We need 20,000 upper shells a year for a bench centrifuge, wiped with ethanol and dripped on; heights are from the bench, the rest from the rotor axis. The shell stands on four posts, 46 high at radius 65, ±40 and ±130° from the front, with cups for 6 mm bosses, and it lets a motor holder 39.8 mm across sway 2 mm in its top, under a rubber cover 57 mm across with its hem 62.3 high, while tubes sweep past down to 66. A lid turns on a 3 mm pin (knurled to 3.15 mm under its head), 73 behind and 48.5 high, with lugs that end 21 mm to each side, and its front lip must drop about 10 mm into the shell to meet two 5 mm hooks (20 to each side, 41.7 to 45.6 high) and a 3.4 mm wide plunger between them; a 29.4 x 6 mm button (22 high) works through the front, and an M8 socket and a 19 x 12.7 mm switch body (24 high) sit in the rear. Under the shell's front, the base has a bay that is dammed off and drained.

One ABS moulding can be skirt, lid seat, gutter and deck at once. The general wall is 2.2 mm, with about 1° of draft on the sides and rear, and slides form the front openings, the rear face and the pin holes.

The deck tops out at 65 mm, under the tubes, and sinks to 61.3 mm round the motor, 1 mm below the cover's hem. A kerb 2.4 mm high round the 43.8 mm opening keeps drips in that recess.

The gutter at the front takes the lid's lip, and three windows through its inner wall and floor let the hooks and the plunger through. Drips that fall through them land in the base's drained bay. Two ears 4 mm thick carry the pin in 3.1 mm holes, 0.25 mm clear of the lid's lugs. The shank slides through both, and only the knurl grips. Two ribs over the button keep it level. The four bosses have cored holes for thread-forming screws from below.

The model, in build123d:

```python
"""Housing."""

from functools import cache
from math import cos, radians, sin, tan
from build123d import *

WALL, DRAFT, FINE_DRAFT, PLAY = 2.2, 1, 0.6, 0.25
SKIRT_Z, SKIRT = 7.5, [(82.2, 5), (80.7, 30), (76.7, 56)]
SIDE_X, SIDE_R = 80, 96  # the flatter arch on each side
LEDGE_Y, LEDGE_Z, LEDGE_R = -8, 56, 265
DECK_Z, RECESS_Z = 65, 61.3
DECK = [(39.5, RECESS_Z), (45, DECK_Z), (62, DECK_Z), (70.3, 58), (72.5, 52), (73.2, 25)]
GUTTER_Y, GUTTER_R, GUTTER_Z, GUTTER_SLOPE = -76.8, 75, 35.7, 29
HOOK_X, EYE_Z, EYE_R, EYE_TILT, SQUARE, SQUARE_Z = 20, 39.5, 4.5, 8, (5.8, 5), 38.4
WINDOW_W, WINDOW_Z = 6.5, 46
REAR_Y, DECK_REAR_Y, DECK_REAR_LEAN = 70.3, 69, 7  # rear flats, measured at the floor
JACK_X = -18
ROCKER_X = 14
PANEL_Z = 24
ROCKER_BODY = (19, 12.7)
HINGE_Y = 73
HINGE_Z = 48.5
LUG_R = 3.5
LUG_X = 10
LUG_W = 11
EAR_W = 4
EAR_X = LUG_X + LUG_W + PLAY
EAR_HOLE = 3.1
BUTTON = (29.4, 6)
BUTTON_Z = 22
LATCH_Y = -69.5
SCREW_ANGLES = (40, -40, 130, -130)
SCREW_R = 65
JOINT_Z = 46
BOSS_D = 6
PILOT_D = 2.3
RIB = 1.4
HOLDER_T = 1
HOLDER_R = 18.9
SWAY = 2
KERB_H = 2.4
KERB_R = HOLDER_R + HOLDER_T + SWAY
UP = (Align.CENTER, Align.CENTER, Align.MIN)
BELOW = (Align.CENTER, Align.MAX)


def ring(radius, angle):
    return radius * sin(radians(angle)), -radius * cos(radians(angle))


def flat(y, lean):
    """A rear face that stands on the floor at y and leans forward; its normal points back."""
    return Plane((0, y, 0), x_dir=(-1, 0, 0), z_dir=(0, cos(radians(lean)), sin(radians(lean))))


def slope(y, z, angle):
    """A plane through (0, y, z) that rises toward the rear."""
    return Plane(Pos(0, y, z) * Rot(angle, 0, 0))


def pilot(depth):
    """A cored hole for a 2.9 thread-forming screw, from z = 0 down."""
    taper = depth / 2 * tan(radians(FINE_DRAFT))
    return Pos(0, 0, -depth) * Solid.make_cone(PILOT_D / 2 - taper, PILOT_D / 2 + taper, depth)


FLIP = Rot(180, 0, 0)
REAR = flat(REAR_Y, DRAFT)
JACK, ROCKER = (REAR.location * Pos(-x, PANEL_Z) for x in (JACK_X, ROCKER_X))
HINGE = Pos(0, HINGE_Y, HINGE_Z)
GUTTER_FLOOR = slope(GUTTER_Y, GUTTER_Z, GUTTER_SLOPE)
SCREWS = [ring(SCREW_R, a) for a in SCREW_ANGLES]


def under_ledge(drop=0):
    return Pos(0, LEDGE_Y, LEDGE_Z - LEDGE_R) * Solid.make_cylinder(LEDGE_R - drop, 300, Plane.YZ.offset(-150))


@cache
def skirt(inset):
    with BuildPart() as form:
        with BuildSketch(Plane.XZ):
            with BuildLine():
                arc = ThreePointArc(*[(r - inset, z) for r, z in SKIRT])
                Polyline(arc @ 1, arc @ 1 + (-1, 4), (0, 60), (0, SKIRT[0][1]), arc @ 0)
            make_face()
        revolve(axis=Axis.Z)
        for side in (1, -1):
            with Locations((side * (SIDE_X - SIDE_R), 0, 0)):
                Cone(SIDE_R - inset, SIDE_R - inset - 1, 65, rotation=(0, 0, 90), align=UP, mode=Mode.INTERSECT)
        split(bisect_by=REAR.offset(-inset), keep=Keep.BOTTOM)
    return form.part


@cache
def deck(inset):
    with BuildPart() as form:
        with BuildSketch(Plane.XZ) as section:
            Polygon(*[(-r, z) for r, z in DECK], *DECK[::-1], align=None)
            fillet([v for v in section.vertices() if v.Y > DECK[-1][1]], 5)
            if inset:
                offset(amount=-inset)
            split(bisect_by=Plane.YZ)
        revolve(axis=Axis.Z)
        split(bisect_by=flat(DECK_REAR_Y, DECK_REAR_LEAN).offset(-inset), keep=Keep.BOTTOM)
    return form.part


def gutter(gap=0, draft=DRAFT, lift=0):
    """The gutter in front of the deck or, with a gap, the lid's lip that goes into it."""
    flare = 15 * tan(radians(draft))
    with BuildPart() as form:
        with Locations((0, GUTTER_Y + GUTTER_R, 45)):
            Cone(GUTTER_R - gap - flare, GUTTER_R - gap + flare, 30, rotation=(0, 0, 90))
        split(bisect_by=GUTTER_FLOOR.offset(lift))
    return form.part


def housing_room(inset):
    with BuildPart() as room:
        add(skirt(inset))
        add(under_ledge(inset), mode=Mode.INTERSECT)
        split(bisect_by=GUTTER_FLOOR.offset(-inset), keep=Keep.BOTTOM)
        add(deck(inset))
    return room.part


def half_round(radius):
    with BuildSketch() as outline:
        Circle(radius)
        Rectangle(3 * radius, 2 * radius, align=BELOW, mode=Mode.SUBTRACT)
    return outline.sketch


def front_openings(length):
    with BuildPart() as openings:
        with BuildSketch(Plane.XZ.offset(70)):
            with Locations(*[Pos(side * HOOK_X, EYE_Z) * Rot(0, 0, side * EYE_TILT) for side in (1, -1)]):
                add(half_round(EYE_R))
            with Locations((0, SQUARE_Z)):
                Rectangle(*SQUARE)
            with Locations((0, BUTTON_Z)):
                RectangleRounded(BUTTON[0] + 2 * PLAY, BUTTON[1] + 2 * PLAY, 1.5)
        extrude(amount=length)
        Cylinder(-GUTTER_Y - 1, 60, align=UP, mode=Mode.SUBTRACT)
    return openings.part


def gutter_windows():
    """For the two hooks and the plunger."""
    with BuildPart() as windows:
        with BuildSketch(Plane.XY.offset(30)):
            with GridLocations(HOOK_X, 0, 3, 1), Locations((0, -72)):
                Rectangle(WINDOW_W + 0.5, 16)
        extrude(amount=WINDOW_Z - 30, taper=DRAFT)
        Cone(-GUTTER_Y + 0.3, -GUTTER_Y - 0.6, 60, align=UP, mode=Mode.INTERSECT)
    return windows.part


def rear_openings(length):
    with BuildPart() as openings:
        with BuildSketch(JACK):
            Circle(4.1)  # M8 panel socket for a 5.5 x 2.1 barrel plug
        with BuildSketch(ROCKER):
            Rectangle(ROCKER_BODY[0] + 0.2, ROCKER_BODY[1] + 0.2)  # 21 x 15 snap-in rocker
        extrude(amount=length, dir=(0, 1, 0))
    return Pos(0, -WALL - 0.5) * openings.part


def ear_holes(length):
    return [HINGE * Rot(0, 90 * side, 0) * Pos(0, 0, EAR_X) * Solid.make_cylinder(EAR_HOLE / 2, length) for side in (1, -1)]


with BuildPart() as room:
    add(housing_room(WALL))
    with Locations(*[(x, y, JOINT_Z) for x, y in SCREWS]):
        Cone(BOSS_D / 2, BOSS_D / 2 + 0.3, 20, align=UP, mode=Mode.SUBTRACT)
    # Two ribs that keep the button level
    with BuildSketch(Plane.XY.offset(BUTTON_Z + BUTTON[1] / 2 + PLAY + 0.1)), Locations((0, LATCH_Y - 1.5)), GridLocations(HOOK_X, 0, 2, 1):
        Rectangle(1.1, 12, align=BELOW)
    extrude(amount=12, taper=-FINE_DRAFT, mode=Mode.SUBTRACT)
with BuildPart() as housing:
    add(skirt(0))
    add(under_ledge(), mode=Mode.INTERSECT)
    fillet(housing.faces().filter_by(GeomType.CYLINDER).edges().filter_by(lambda edge: edge.center().Y < 60), 0.6)
    add(gutter(), mode=Mode.SUBTRACT)
    # Ears for the pin
    with BuildSketch(Plane.YZ.offset(EAR_X), Plane.YZ.offset(-EAR_X - EAR_W)), Locations((HINGE_Y, HINGE_Z)):
        Circle(LUG_R)
        Polygon((-LUG_R, 0), (-LUG_R - 0.5, -5), (-LUG_R - 0.5, -15), (LUG_R, -3), (LUG_R, 0), align=None)
    extrude(amount=EAR_W)
    add(ear_holes(EAR_W), mode=Mode.SUBTRACT)
    add(deck(0))
    split(bisect_by=Plane.XY.offset(SKIRT_Z))
    add(room.part, mode=Mode.SUBTRACT)
    with Locations(*[(x, y, JOINT_Z) for x, y in SCREWS]):
        add(FLIP * pilot(13), mode=Mode.SUBTRACT)
    # A kerb round the motor's hole keeps spills in the recess
    with Locations((0, 0, RECESS_Z)):
        Cone(KERB_R + RIB + 0.2, KERB_R + RIB - 0.1, KERB_H, align=UP)
        Cone(KERB_R - 0.1, KERB_R + 0.1, 10, mode=Mode.SUBTRACT)
    for opening in (front_openings(15), gutter_windows(), rear_openings(5)):
        add(opening, mode=Mode.SUBTRACT)

result = housing.part
```
